Design the plate that joins a small brushless motor to its arm on an indoor drone. From the motor's axis, with x along the arm, two flat-topped clamps stand centred at x = ±16 mm; each is 12 mm long in x and takes M3 bolts at y = ±10 mm. The arm's top lies 3 mm below the clamp tops. The motor's base has four M3 threads 3.5 mm deep, in opposite pairs 16 and 19 mm apart, turned 45° to the arm. Its rotating bell is 28 mm across, and a 6 mm shaft clip sits in the middle of the base. Screw and bolt heads are 5.7 mm across and 1.7 mm high. Thrust reaches 8.5 N upward. Yearly need: 40.

Thrust bends the plate between the two bolt rows, 32 mm apart: 8.5 x 32 / 4 = 68 N mm. Phenolic laminate 2 mm thick sees under 5 MPa across its narrowest section, beside the centre hole, and can take some 100 MPa. It is drilled and routed from sheet, with no tooling.

Thickness also suits the motor's threads: an M3 x 5 screw from below passes 2 mm of plate and engages 3 mm of the 3.5 mm available. The screw heads fit in the 20 mm between the clamps and clear the arm by 1.3 mm.

The outline is 42 x 30 mm with 5 mm corners, which leaves 3.3 mm of material outside each clamp bolt's hole. The bolt heads stand 2 mm clear of the turning bell. An 8 mm centre hole lets the shaft clip be seen and reached with the motor still on its plate, once the plate is off the arm. All eight screw holes are 3.4 mm.

The part in build123d (millimetres):

```python
"""Motor plate."""

from build123d import *

CLAMP_BOLTS = 20
MOTOR_CLAMPS = (-16, 16)
M3_CLEAR = 3.4
PLATE_T = 2
MOTOR_PLATE, MOTOR_PLATE_CORNER, MOTOR_PLATE_BORE = (42, 30), 5, 8
MOTOR_HOLES = (16, 19)  # standard 16 x 19 M3 pattern
MOTOR_TWIST = 45  # turns the lead exit toward the hub


def turned(x, y, angle):
    v = Vector(x, y).rotate(Axis.Z, angle)
    return v.X, v.Y


CLAMP_HOLES = (-CLAMP_BOLTS / 2, CLAMP_BOLTS / 2)
MOTOR_BOLTS = [(x, y) for x in MOTOR_CLAMPS for y in CLAMP_HOLES]
BASE_TAPS = [(s * MOTOR_HOLES[0] / 2, 0) for s in (1, -1)] + [(0, s * MOTOR_HOLES[1] / 2) for s in (1, -1)]
MOTOR_SCREWS = [turned(x, y, MOTOR_TWIST) for x, y in BASE_TAPS]

with BuildPart() as part:
    with BuildSketch():
        RectangleRounded(*MOTOR_PLATE, MOTOR_PLATE_CORNER)
        Circle(MOTOR_PLATE_BORE / 2, mode=Mode.SUBTRACT)
    extrude(amount=PLATE_T)
    with Locations(MOTOR_BOLTS + MOTOR_SCREWS):
        Hole(M3_CLEAR / 2)

result = part.part
```
